Two pads, one at each end, keep a column of drying beads still inside a gas cartridge. Beads that can move grind each other to dust.

- Can: 28 mm bore. Each pad lies between the beads and a flat woven screen.
- Groove: rolled through end cap and can once the lower pad is in, about halfway up that pad. It is 3 mm wide and narrows the bore there to 26.5 mm.
- Space: 6.6 mm between screen and beads when the cartridge is closed.
- Beads: 1.6 to 2.5 mm, in a column 76 mm long that may settle by 2% in use. The two pads together must take up that slack and still press.
- No gap may open at the can's wall for beads or coarse dust to pass.
- Gas flows through at up to 75 standard litres a minute with little loss.
- Dry gas, -40 to 74 °C.
- 4,000 pads a year.

Settling of 2% on 76 mm is 1.5 mm, or about 0.8 mm for each pad. A stock polyester felt 8 mm thick is squeezed by 1.4 mm in the 6.6 mm space, so each pad still has 0.6 mm of squeeze left after settling. The squeeze is 17.5% when new; how well the felt springs back after years is to be tested, with the groove rolled round the lower pad.

The disc is cut at 28.8 mm for the 28 mm bore. Its edge is pressed in by 0.4 mm all round, which closes the path along the wall. At the groove the lower pad's edge is pressed in by 1.1 mm.

Felt is open enough for gas yet stops the beads and coarse dust. Its flow loss is to be measured. A plain disc with no holes or steps comes off a steel-rule die in one stroke, and both ends take the same pad.

The model, in build123d:

```python
"""Felt. As cut; can and bed squeeze it"""

from build123d import *

FELT_D = 28.8
FELT_T = 8
UP = (Align.CENTER, Align.CENTER, Align.MIN)

with BuildPart() as felt:
    Cylinder(FELT_D / 2, FELT_T, align=UP)

result = felt.part
```
